This is the lower of two plates that frame a fuse switch's spring drive and hold its door lever; 3,000 a year. From the drive shaft (x right, y rearward), 10 mm pins turn at (0, 0) and (0, 147), another at 60 mm radius must stop 30 degrees either side of straight back, and M8 tie bolts pass at (34, 125.4) and (−48, 14); 4.8 mm screws at x ±39, 22 mm below the plate's upper face, hold it to a deck at y 75, whose window spans x −53 to 49.6. The door, hinged at (−98.5, −47.5), brings an 8 mm pin to (−43, −13.2) and the lever's 8 mm pin, which swings 45 degrees either side of straight ahead at 27 mm radius and may leave only at its left end; the door's bracket ends at y −39, and the lever loads both plates with 1,540 N.

One flat plate can locate every pin of the drive and also catch the two pins on the door, so the lever's force closes mainly in steel, not in the door. It is 4 mm S355, laser-cut; half of 1,540 N on 4 × 8 mm of fork edge is 24 MPa.

The two forks are slots 8.6 mm wide, curved about the door's hinge at 65.2 and 84.3 mm radius, so the pins swing out freely. Their mouths widen to catch the pins as the door closes. The lever pin's fork meets its arc slot only at the left end; anywhere else the plate traps the pin and the door stays shut.

The shaft and rear pin turn in 10.15 mm reamed bores. The ends of a 10.6 mm arc slot stop the third pin after 60 degrees.

Two ears, bent down at a 4 mm inside radius, take the deck screws. Notches beside them free the bend from the tail, which passes through the window. The front edge stops 1 mm short of the bracket.

The model, in FreeCAD:

```python
"""Lower side plate."""

import FreeCAD as App
import Part
from FreeCAD import Vector
from math import atan2, cos, degrees, dist, radians, sin, tan

PLAY = 0.3
CLEAR = 5.5
DECK = (130, 133)  # the wall between fuses and switch
CORNER = 7.5
DOOR = (2, 588, 0, 199.5)
HINGE = (DOOR[0] + CORNER, CORNER)
DOOR_BOSS_Y = 13
PIVOT = (108, 55)
SWING = 90
PUSH_R = 27
DOOR_PIN_AT = (45, 197)
HANDLE_PIN = 8
BRACKET_T = 3
THROW = 60
CRANK = 60
ANCHOR = 147
SIDE_T = 4
JOURNAL = 10
EAR_X = (30, 48)
EAR_SCREW = (39, 22)
TAIL_W = 41
SLEEVES = [(142, 180.4), (60, 69)]


def polar(radius, angle, about=(0, 0)):
    return about[0] + radius * cos(radians(angle)), about[1] + radius * sin(radians(angle))


def bearing(start, end):
    return degrees(atan2(end[1] - start[1], end[0] - start[0]))


def from_pivot(place):
    return place[0] - PIVOT[0], place[1] - PIVOT[1]


PUSH_PIN = polar(PUSH_R, 270 - SWING / 2, PIVOT)
DOOR_PIN = polar(*DOOR_PIN_AT, PIVOT)
BEARING = JOURNAL + 0.15


def outline(corners):
    """A polygon; a corner's third number is its own radius."""
    points = [Vector(c[0], c[1], 0) for c in corners]
    bends = []
    for i, corner in enumerate(points):
        if len(corners[i]) < 3:
            bends.append([corner])
            continue
        radius = corners[i][2]
        back = (points[i - 1] - corner).normalize()
        ahead = (points[(i + 1) % len(points)] - corner).normalize()
        half = back.getAngle(ahead) / 2
        reach = radius / tan(half)
        middle = (back + ahead).normalize() * (radius / sin(half) - radius)
        bends.append([corner + back * reach, corner + middle, corner + ahead * reach])
    edges = []
    for i, bend in enumerate(bends):
        edges.append(Part.LineSegment(bends[i - 1][-1], bend[0]).toShape())
        if len(bend) == 3:
            edges.append(Part.Arc(*bend).toShape())
    return Part.Face(Part.Wire(edges))


def both_sides(half):
    return half + [(-u, *rest) for u, *rest in reversed(half)]


def angle_section(corner, legs, thickness, radius):
    """A bent section: its outer corner, and how far its two legs reach from there."""
    (u, v), (a, b) = corner, legs
    du, dv = (thickness if a > 0 else -thickness), (thickness if b > 0 else -thickness)
    return outline([(u, v, radius + thickness), (u + a, v), (u + a, v + dv), (u + du, v + dv, radius), (u + du, v + b), (u, v + b)])


def curved_slot(radius, start, end, width, about=(0, 0)):
    """A round-ended slot along an arc, from one angle to another."""
    r, middle = width / 2, (start + end) / 2
    inner = [Vector(*polar(radius - r, angle, about), 0) for angle in (start, middle, end)]
    outer = [Vector(*polar(radius + r, angle, about), 0) for angle in (start, middle, end)]
    first = Vector(*polar(r, start - 90, polar(radius, start, about)), 0)
    last = Vector(*polar(r, end + 90, polar(radius, end, about)), 0)
    arcs = [
        Part.Arc(*outer),
        Part.Arc(outer[2], last, inner[2]),
        Part.Arc(*reversed(inner)),
        Part.Arc(inner[0], first, outer[0]),
    ]
    return Part.Face(Part.Wire([arc.toShape() for arc in arcs]))


def arc_slot(radius, middle, swing, pin):
    """A slot about the origin whose ends stop a pin after its swing."""
    half = swing / 2 - degrees(PLAY / radius)
    return curved_slot(radius, middle - half, middle + half, pin + 2 * PLAY)


way = -1

deck, t, tail, nose = DECK[0] - PIVOT[1], SIDE_T, TAIL_W / 2, DOOR_BOSS_Y + BRACKET_T + 1 - PIVOT[1]
root, hinge, (u, v), (a, b) = deck - 2 * t, from_pivot(HINGE), from_pivot(SLEEVES[0]), EAR_X
flanks = both_sides([(b, 40, 10), (b, root), (a, root), (a, root - 2, 1.5), (a - t, root - 2, 1.5), (a - t, 80, 10), (tail, 96, 10), (tail, ANCHOR + 14, 10)])
wing = [(tail, v - 8.5, 2), (u + 10, v - 8.5, 4), (u + 10, v + 12, 6)]

section = angle_section((deck, 0), (-2 * t - 0.4, way * (EAR_SCREW[1] + 8)), t, t)
section.Placement = App.Placement(Vector(a, 0, 0), App.Rotation(Vector(1, 1, 1), 120))  # x to y, y to z
ear = section.extrude(Vector(b - a, 0, 0))
ear = ear.cut(Part.makeCylinder(CLEAR / 2, t, Vector(EAR_SCREW[0], deck - t, way * EAR_SCREW[1]), Vector(0, 1, 0)))

depth = Vector(0, 0, way * t)
plate = outline([(-56, 24, 10), (-56, nose, 5), (32, nose, 12), *flanks[:7], *wing, *flanks[7:]]).extrude(depth)
holes = [((0, 0), BEARING), ((0, ANCHOR), BEARING)] + [(from_pivot(place), 8.4) for place in SLEEVES]
cuts = [Part.makeCylinder(diameter / 2, t, Vector(x, y, 0), depth) for (x, y), diameter in holes]
slots = [arc_slot(CRANK, 90, THROW, JOURNAL), arc_slot(PUSH_R, 270, SWING + 6, HANDLE_PIN)]
for pin in map(from_pivot, (DOOR_PIN, PUSH_PIN)):  # forks take the switching force off the door, and let it open in OFF
    reach = dist(hinge, pin)
    slots.append(curved_slot(reach, 0, bearing(hinge, pin), HANDLE_PIN + 2 * PLAY, hinge))
    slots.append(outline([pin, polar(reach - 11, 0, hinge), polar(reach + 11, 0, hinge)]))
for cutter in cuts + [slot.extrude(depth) for slot in slots]:
    plate = plate.cut(cutter)

result = plate.fuse([ear, ear.mirror(Vector(0, 0, 0), Vector(1, 0, 0))]).removeSplitter()
Part.show(result)
```
